Design the propeller that turns anticlockwise, seen from above, on two of a drone's four motors: 10.4 N of thrust at 26,700 rpm, with the next motor's axis 145 mm away and an equal propeller on it. Crews change it by hand, so it is pushed down and twisted onto a seat with two opposite hooks, whose posts span radii of 4.4 to 5.8 mm and whose lips reach 7.2 mm over 40 degrees, 1.4 mm thick, with their undersides 2.0 mm above the seat's face. A 3.5 mm pilot in the middle rises 8.9 mm above that face inside a spring 5.2 mm wide and 8.5 mm long when free, and the clockwise motors' hooks, with lips to 8 mm over 30 degrees, must not let it on. It flies in damp pipes, and 6,000 are needed a year.

Hub, lock and blades are one moulding in glass-filled nylon. Three blades of 67.5 mm radius leave 10 mm to the next propeller. They are widest, 16 mm seen from above, at 32 mm radius, and their twist follows a 71 mm pitch, held back near the hub.

The tips run at 2,790 rad/s x 0.0675 m = 188 m/s, so the roots matter most. The hub is 22 mm wide and keeps a rim of 2.6 to 2.8 mm outside the lock's pocket. The blades thicken toward it and join in 0.8 mm blends. The hub's side narrows upward by 1 degree, but under the blades only the mould's lower half can form it, and the same lean there would catch by about 0.08 mm. So under each blade a relief, at most 0.2 mm deep, leans the side 1 degree the other way, narrowing downward. It ends about 0.3 mm below the blend, to leave that whole; the strip between them catches by only 0.005 mm, too little to hold the moulding.

The hub's floor is 1.7 mm thick. Two openings let the lips through, and after a 55 degree twist the spring lifts the hub until they lie in dips 0.6 mm deep. The hub rides 0.9 mm above the seat, so there is enough travel to free it. The openings end at 7.4 mm radius, which stops the other motors' 8 mm lips. A 3.6 mm bore centres the hub on the pilot.

The model, in build123d:

```python
"""Propeller CCW. z = 0 is the hub's underside, which rides 0.9 mm above the seat's face."""

import itertools
import math
from build123d import *

DRAFT = 1
SHAFT_HEAD_D = 3.5
HOOK_IN = 4.4
HOOK_OUT = 5.8
LOCK_TURN = 55
LOCK_DIP = 0.6
LOCK_PLAY = 2
HOOKS = {"CCW": (7.2, 40), "CW": (8, 30)}  # radius and arc of the lips: neither hand's hooks pass the other's hub
MARK_D = 1.2
PROP_HUB_D = 22
PROP_HUB_H = 8
PROP_FLOOR = 1.7
PROP_PITCH = 71
SPRING_ROOM = 4.6
PROP_RIM, BLADE_BLEND, BLADE_SWELL = 2.8, 0.8, (0.5, 0.2)  # the hub's rim bears the blades' pull; their first two rows swell on both faces
BLADE_ROWS = [(9, 7, 2, 0), (14, 10, 1.7, 0), (22, 14, 1.5, 0), (32, 16, 1.4, -0.3), (43, 15, 1.3, -0.8), (54, 12.5, 1.2, -1.6), (62, 9, 1.15, -2.6), (67.3, 4, 1.1, -3.6)]  # radius, width, thickness, sweep
RELIEF, RELIEF_SHIFT = [(-3.3, 0), (4.9, 0), (4.6, 4.8)], 0.23  # the hub's side under a blade, seen from the blade's tip; the shift lets the relief run out along the blade's slope
SPRING_D = 5.2
UP = (Align.CENTER, Align.CENTER, Align.MIN)
SIDES = (1, -1)
CUT = Mode.SUBTRACT


def sin(a):
    return math.sin(math.radians(a))


def cos(a):
    return math.cos(math.radians(a))


def tan(a):
    return math.tan(math.radians(a))


def peg(a, b, d, draft=0.0):
    """A round feature from a to b, d across at a, that narrows toward b by its draft."""
    a, b = Vector(a), Vector(b)
    length, plane = (b - a).length, Plane(a, z_dir=b - a)
    return Solid.make_cone(d / 2, d / 2 - length * tan(draft), length, plane) if draft else Solid.make_cylinder(d / 2, length, plane)


def turned(points):
    """A solid of revolution about z through (radius, height) points."""
    with BuildPart() as part:
        with BuildSketch(Plane.XZ):
            with BuildLine():
                Polyline(*points, close=True)
            make_face()
        revolve(axis=Axis.Z)
    return part.part


def sector(inner, outer, middle, arc):
    """A sketch of part of a ring, arc degrees wide about the direction middle."""
    with BuildSketch() as sketch:
        Circle(outer)
        Circle(inner, mode=CUT)
        Polygon((0, 0), *[(3 * outer * cos(middle + k * arc / 2), 3 * outer * sin(middle + k * arc / 2)) for k in (-1, 0, 1)], align=None, mode=Mode.INTERSECT)
    return sketch.sketch


def blade_slope(r):
    return min(PROP_PITCH / (2 * math.pi * r), 0.58)


hand = "CCW"

(lip, arc), pocket = HOOKS[hand], PROP_HUB_D / 2 - PROP_RIM
with BuildPart() as blade:
    for (r, width, thick, sweep_back), swell in itertools.zip_longest(BLADE_ROWS, BLADE_SWELL, fillvalue=0):
        point = lambda f, up: (sweep_back + f * width, PROP_HUB_H / 2 + f * width * blade_slope(r) + up + math.copysign(swell, up))
        with BuildSketch(Plane.YZ.offset(r)):
            with BuildLine():
                back = Spline(point(0.5, 0.35), point(0.15, thick - 0.4), point(-0.5, 0.3))
                face = Spline(point(-0.5, -0.3), point(0.15, -0.4), point(0.5, -0.35))
                Line(back @ 1, face @ 0)
                Line(face @ 1, back @ 0)
            make_face()
    loft()
with BuildPart() as relief:  # the mould's lower half forms the hub's side here, so it narrows downward
    with BuildSketch(Plane.YZ):
        Polygon(*RELIEF, align=None)
    extrude(amount=PROP_HUB_D / 2 + 1)
    add(peg((0, -RELIEF_SHIFT, 0), (0, -RELIEF_SHIFT, PROP_HUB_H), PROP_HUB_D - 0.2, -DRAFT), mode=CUT)
with BuildPart() as part:
    add(peg((0, 0, 0), (0, 0, PROP_HUB_H), PROP_HUB_D, DRAFT))
    with PolarLocations(0, 3):
        add(blade.part)
    fillet(part.edges().filter_by(GeomType.BSPLINE).filter_by(lambda e: math.hypot((e @ 0.5).X, (e @ 0.5).Y) < PROP_HUB_D / 2), BLADE_BLEND)
    with PolarLocations(0, 3):
        add(relief.part, mode=CUT)
    add(turned([(HOOK_IN - 0.2, PROP_FLOOR), (pocket, PROP_FLOOR), (pocket + 0.1, PROP_HUB_H), (HOOK_IN - 0.3, PROP_HUB_H)]), mode=CUT)
    add(peg((0, 0, 0), (0, 0, SPRING_ROOM), SPRING_D + 0.6, DRAFT), mode=CUT)
    Cylinder(SHAFT_HEAD_D / 2 + 0.05, PROP_HUB_H, align=UP, mode=CUT)
    for a in (0, 180):
        extrude(sector(HOOK_IN - 0.2, HOOK_OUT + 0.2, a - LOCK_TURN / 2, arc + LOCK_TURN + LOCK_PLAY), PROP_FLOOR, mode=CUT)
        extrude(sector(HOOK_IN - 0.2, lip + 0.2, a - LOCK_TURN, arc + 4), PROP_FLOOR, mode=CUT)
        extrude(Plane.XY.offset(PROP_FLOOR - LOCK_DIP) * sector(HOOK_OUT, lip + 0.2, a, arc + LOCK_PLAY), LOCK_DIP, mode=CUT)
    if hand == "CW":
        add([peg((0, s * 3, PROP_HUB_H - 0.4), (0, s * 3, PROP_HUB_H), MARK_D) for s in SIDES], mode=CUT)

result = part.part
```
